A pool cleaning robot sucks dirt from under its belly. This part closes about half of the gap under one side wall, so that more of the water comes in past the dirt and less from the side.

Datum: the pool floor at the robot's mid-length; y runs along the robot, z up.
- Fixes to the wall's flat outer face at six M4 threads: y ±85, z 32; y ±95, z 41; y ±113, z 41.
- The wall is cut away between y -78 and +78, and its lowest edge beside that opening is at z 25.5.
- Lower edge 12 to 20 mm above the floor, over at least 300 mm of length.
- A floor break rises 28 mm at mid-length; the part must give way and spring back.
- Guide rollers begin at y ±166.
- Chlorinated water, 6 to 35 °C.
- 1,000 a year.

The lower edge has to hang below a ridge that rises 28 mm, so the part must fold. I use EPDM, which stands pool water, cut from 4 mm strip on a steel-rule die. The shape is flat, so it needs no mould.

The lower edge runs straight at z 16 from y -154 to +154. The ends lie at ±156, which leaves 10 mm to the guide rollers. Under the wall's lowest edge 9.5 mm of rubber hangs free to bend. Across the opening the strip is a band 23 mm high, up to z 39, with no wall behind it, so it gives way where the ridge is highest.

Between the opening and each end it rises to about z 65 to take in the three screws, with 4.5 mm holes. The corners are rounded, up to R14. Each end also has a 16 x 5 mm slot.

The model, in CadQuery:

```python
"""Side strip, drawn lying flat: x is the brief's y, y is the brief's z, and z = 0 is the face that lies on the wall."""

import cadquery as cq

CLEAR = {2.5: 2.9, 3: 3.4, 4: 4.5, 5: 5.5, 6: 6.6}      # clearance holes
STRIP_T, STRIP_LOW = 4, 16                              # a rubber skirt, which folds away over a break in the pool's floor
STRIP_EDGE = [(156, STRIP_LOW), (156, 26), (112, 66), (92, 62), (74, 39)]      # y, z
STRIP_SCREWS = [(s * y, z) for s in (-1, 1) for y, z in ((85, 32), (95, 41), (113, 41))]
STRIP_SLOT = (131, 32, 16, 5)   # y, z, length, width

edge = [(y, z, r) for (y, z), r in zip(STRIP_EDGE, (2, 4, 14, 10, 12))]
corners = edge + [(-y, z, r) for y, z, r in edge[::-1]]

strip = cq.Workplane("XY").polyline([c[:2] for c in corners]).close().extrude(STRIP_T)
for y, z, radius in corners:
    strip = strip.edges(cq.selectors.NearestToPointSelector((y, z, STRIP_T / 2))).fillet(radius)

strip = (
    strip
    .pushPoints([(s * STRIP_SLOT[0], STRIP_SLOT[1]) for s in (-1, 1)])
    .slot2D(*STRIP_SLOT[2:])
    .cutBlind(STRIP_T)
    .pushPoints(STRIP_SCREWS)
    .circle(CLEAR[4] / 2)
    .cutBlind(STRIP_T)
)

result = strip
```
